The front of our telescope is a bare aluminium tube of 300 mm outside diameter. In orbit it swings between full Sun and shadow every 90 minutes, which would shift the focus. Cover it.

Distances run forward from the elevation axis. The stretch to cover begins under the free edge of another blanket, which ends at 264 mm and leaves a radius of 157 mm beneath it. It ends just short of 520 mm, where the nose's own covers start. On top of the tube stands a saddle, 108 mm wide, from 461 to 476 mm, with further nose parts ahead of it. The cover goes on before the nose parts do, but for service it must come off with them in place, so it can't slide off over the end. There is no load beyond its own weight and that of a second quilt, 10 mm thick, which is later glued on over its upper part, both at 8 g. Quantity: one a year.

The cover has to open, since the nose parts block the way over the tube's end. I make it as one quilted wrap, glass cloth over aluminised film, 6 mm thick. It is cut flat to a pattern and closed round the tube with a lengthwise seam about 1 mm wide. The seam lies 30° below the horizontal on one side, and tape holds it, so it peels open.

At 6 mm the outside radius is 156 mm, which just passes under the neighbouring blanket. The wrap runs from 236 to 518 mm, so it laps 28 mm beneath that edge and leaves no bare ring between them.

A notch in the front edge clears the saddle. It spans 48° over the top, about 7 mm more than the saddle on each side, and reaches back to 458 mm, 3 mm behind it.

CAD program (CadQuery, mm):

```python
"""Tube blanket. z runs along the tube's axis from the elevation axis toward the tail, so places forward of it are negative; y is up."""

import cadquery as cq

QUILT = 6
TUBE_D = 300
TUBE_X = (-615, 470)
TUBE_R = TUBE_D / 2
TUBE_BLANKET_X = (-518, -236)
SADDLE_NOTCH = (-458, (66, 114))


def wall(radius, thickness, angles, z):
    """Part of a cylinder's wall about z."""
    corners = [(radius, z[0]), (radius + thickness, z[0]), (radius + thickness, z[1]), (radius, z[1])]
    return (
        cq.Workplane("XZ")
        .polyline(corners)
        .close()
        .revolve(angles[1] - angles[0], (0, 0, 0), (0, 1, 0))
        .rotate((0, 0, 0), (0, 0, 1), angles[0])
    )


blanket = wall(TUBE_R, QUILT, (-29.8, 329.8), TUBE_BLANKET_X).cut(
    wall(TUBE_R - 1, 2 * QUILT, SADDLE_NOTCH[1], (TUBE_X[0], SADDLE_NOTCH[0]))
)

result = blanket
```
